- Drives the tongs' shaft of a forging manipulator from a hydraulic motor.
- Mates with a spur wheel of module 6, 68 teeth, 20° pressure angle and 80 face width. Centre distance: 255.
- Datum: the shoulder, 50 across, on the motor's shaft. Beyond it the shaft is 40 in diameter and 79 long, with a 12 x 8 x 70 key sunk 5 deep.
- A washer 56 across and an M12 bolt in the shaft's end hold the pinion against the shoulder.
- It is mounted on the motor first and must then pass through a 125.2 bore in the gear case.
- Torque up to 1,100 N m in both directions, at about 80 rpm, with shocks from hammer blows.
- Grease lubrication.
- Quantity: 6 a year.

The centre distance decides the teeth: 2 x 255 / 6 = 85 in all, which leaves 17 beside the wheel's 68. The ratio is 4:1. The tip diameter is 114, so the pinion follows the motor through the 125.2 bore.

At the pitch radius of 51 the teeth carry 1,100 / 0.051 = 21.6 kN. Over a face of 80 that bends them to about 150 MPa.

Their flanks are pressed hardest: 190 x 2.5 x √(21,600 / (80 x 102) x 5/4) = about 860 MPa, before any allowance for shocks. Tempered 42CrMo4 endures about 750 in the long run, so a merely tempered pinion would pit under full torque. This one is of tempered 42CrMo4 with its teeth induction-hardened to 55 HRC, which endures about 1,150. That leaves (1,150 / 860)² = 1.8 times the full torque for shocks and uneven bearing. The hard layer runs through the roots as well, since one that ended there would weaken the teeth in bending. The wheel's flanks bear the same pressure, so its designer is asked to have its teeth hardened likewise, to 55 HRC on flanks and roots.

The key is hard pressed too. It stands only 3 into the pinion over a straight length of 58, so 55 kN gives 316 MPa. Tempered 42CrMo4 takes that; plain structural steel would be close to yielding.

The blank is turned, broached and hobbed, and then its teeth are hardened. Its width of 80 stands 1 beyond the shaft's end, so the washer clamps the pinion and not the shaft. The teeth are cut 0.5 thin for backlash.

The model, in CadQuery:

```python
"""Pinion, of tempered 42CrMo4; its teeth are induction-hardened to 55 HRC, flanks and roots."""

from math import acos, atan2, cos, degrees, hypot, pi, radians, sin, tan
import cadquery as cq

MODULE = 6
PINION_TEETH = 17
BACKLASH = 0.5
GEAR_W = 80
MOTOR_SHAFT = 40
PINION_KEY = (12, 8, 70, 5)


def turn(x, y, angle):
    """The point (x, y) turned about the origin."""
    return x * cos(radians(angle)) - y * sin(radians(angle)), x * sin(radians(angle)) + y * cos(radians(angle))


def gear_outline(teeth):
    """Involute spur teeth of 20 degrees with the root fillets that the hob leaves, the first tooth on +x."""
    pitch, pressure, nose = MODULE * teeth / 2, radians(20), 0.3 * MODULE
    base, tip, root, depth = pitch * cos(pressure), pitch + MODULE, pitch - 1.25 * MODULE, 1.25 * MODULE - nose
    involute = lambda r: degrees(tan(acos(min(base / r, 1))) - acos(min(base / r, 1)))
    half = lambda r: degrees((pi * MODULE / 2 - BACKLASH) / 2 / pitch) + involute(pitch) - involute(r)
    land = pi * MODULE / 4 + BACKLASH / 2 - depth * tan(pressure) - nose / cos(pressure)
    rolled = [(depth * tan(a), depth * tan(a) + nose * sin(a), pitch - depth - nose * cos(a)) for a in map(radians, (0, 20, 40, 52, 62, 68))]
    foot = [(hypot(x, y), 180 / teeth - degrees(atan2(x, y) + (land - roll) / pitch)) for roll, x, y in rolled]
    flank = [foot[-1]] + [(r, half(r)) for r in (foot[-1][0] + (tip - foot[-1][0]) * (k / 5) ** 1.2 for k in range(1, 6))]
    outline = cq.Workplane("XY")
    for at in (360 * k / teeth for k in range(teeth)):
        for curve in (foot, flank):
            outline = outline.spline([turn(r, 0, at - angle) for r, angle in curve])
        outline = outline.threePointArc(turn(tip, 0, at), turn(tip, 0, at + half(tip)))
        for curve in (flank, foot):
            outline = outline.spline([turn(r, 0, at + angle) for r, angle in reversed(curve)])
        outline = outline.threePointArc(
            turn(root, 0, at + 180 / teeth), turn(root, 0, at + 360 / teeth - foot[0][1])
        )
    return outline.close()


def keyway_top(bore, key):
    return bore / 2 - key[3] + key[1] + 0.3


teeth = PINION_TEETH
width = GEAR_W
bore = MOTOR_SHAFT
key = PINION_KEY

keyway = cq.Workplane("XY").box(keyway_top(bore, key), key[0], width, centered=(False, True, False))

result = (
    gear_outline(teeth)
    .extrude(width)
    .faces(">Z")
    .workplane(origin=(0, 0, 0))
    .hole(bore)
    .cut(keyway)
)
```
